Inside a sealed valve box, a control board has to stand clear above the oil pipes. Design what it sits on.

All positions are from the board's centre, x along its length. The board is 200 × 90 mm and stands on eight M3 spacers, 8 mm high with 5 mm studs, at x = ±31.5 and ±95, y = ±40. Four M6 posts come up from below at x = ±170, y = ±28; their screws enter from above. Valve coils begin 80 mm behind the centre, and the pipe fittings near its height end 72 mm ahead of it.

The board weighs about 0.3 kg with its plugs. Allow 10 g when the robot is set down hard. The air is dry but may carry oil mist. A fitter must be able to change the board with everything below it in place. One per robot, 40 a year.

A flat plate across the four posts is all this needs. It is 360 × 100, which leaves 10 mm outside the posts' centres and 5 mm beyond the board on each long side, and keeps clear of coils and fittings.

At 10 g the board weighs 29 N. In the middle of the 340 mm span that is 2.5 N m. The plate itself weighs 0.29 kg, which at 10 g is another 29 N, spread along the span, and adds 1.2 N m. A section 100 × 3 has 150 mm³, so the stress is about 25 MPa. Aluminium 6061 is ample, and it needs no paint in the dry box.

The thickness of 3 mm is set by the threads: the M3 spacers screw straight into the plate with six turns. No nuts sit underneath, so the board and its spacers come off from above. The posts' holes are 6.6 mm clearance. The plate is cut by laser, with corners of radius 6, then drilled and tapped.

CAD program (build123d, mm):

```python
"""Tray."""

import math
from typing import NamedTuple
from build123d import *

SIDES = (1, -1)
DOWN = (0, 0, -1)
COARSE = {3: 0.5, 4: 0.7, 5: 0.8, 6: 1, 8: 1.25, 10: 1.5, 12: 1.75, 16: 2, 20: 2.5}  # ISO 261
CLEAR = {3: 3.4, 5: 5.5, 6: 6.6, 8: 9, 10: 11, 12: 13.5}  # ISO 273


class Drilled(NamedTuple):
    """A hole from `at` along `way`, `depth` deep at full size; tapped to M`tap` over `thread`."""
    at: tuple
    way: tuple
    d: float
    depth: float
    tap: float = 0
    pitch: float = 0
    thread: float = 0


def tapped(at, way, d, thread, pitch=None, through=False):
    pitch = pitch or COARSE[d]
    return Drilled(at, way, round(d - pitch + 0.024, 1), thread + (4 if through else 3) * pitch, d, pitch, thread + 2 * pitch * through)


def tapped_plate(points, d, thick, pitch=None):
    return [tapped((*p, thick), DOWN, d, thick, pitch, through=True) for p in points]


def polar(radius, angle, centre=(0, 0)):
    return centre[0] + radius * math.cos(math.radians(angle)), centre[1] + radius * math.sin(math.radians(angle))


def heading(a, b):
    return math.degrees(math.atan2(b[1] - a[1], b[0] - a[0]))


TRAY_SIZE = (360, 100, 3)
TRAY_POSTS = [(s * 170, t * 28) for s in SIDES for t in SIDES]
BOARD_SCREWS = [(s * x, t * 40) for x in (95, 31.5) for s in SIDES for t in SIDES]
TRAY_HOLES = tapped_plate(BOARD_SCREWS, 3, TRAY_SIZE[2])


def outline(corners):
    """A face through corners (x, y) or (x, y, radius)."""
    edges, ends = [], []
    for before, corner, after in zip(corners[-1:] + corners, corners, corners[1:] + corners[:1]):
        turn = (heading(corner, after) - heading(before, corner) + 180) % 360 - 180
        radius = corner[2] if len(corner) > 2 else 0
        back = radius * math.tan(math.radians(abs(turn) / 2))
        a, b = polar(back, heading(corner, before), corner), polar(back, heading(corner, after), corner)
        if radius:
            edges.append(Edge.make_tangent_arc(a, polar(1, heading(before, corner)), b))
        ends.append((a, b))
    edges += [Edge.make_line(p[1], q[0]) for p, q in zip(ends, ends[1:] + ends[:1]) if math.dist(p[1], q[0]) > 1e-6]
    face = Face(Wire(edges))
    return face if face.normal_at().Z > 0 else -face


def drills(holes):
    """What drill and tap take out, hole by hole."""
    cutters = []
    for h in holes:
        tip = h.depth + 0.6 * (h.d / 2 - 0.1) * (h.d <= 25)  # larger drills end flat
        mouth = [(h.tap / 2, -1), (h.tap / 2, h.thread), (h.d / 2, h.thread)] if h.tap else [(h.d / 2, -1)]
        section = Plane.XZ * outline([(0, -1), *mouth, (h.d / 2, h.depth), (0.1, tip), (0, tip)])
        cutters.append(Plane(h.at, z_dir=h.way) * Solid.revolve(section, 360, Axis.Z))
    return cutters


def round_holes(points, d):
    return [Face(Wire.make_circle(d / 2, Plane((*p, 0)))) for p in points]


with BuildPart() as part:
    with BuildSketch():
        RectangleRounded(*TRAY_SIZE[:2], 6)
        add(round_holes(TRAY_POSTS, CLEAR[6]), mode=Mode.SUBTRACT)
    extrude(amount=TRAY_SIZE[2])
    add(drills(TRAY_HOLES), mode=Mode.SUBTRACT)

result = part.part
```
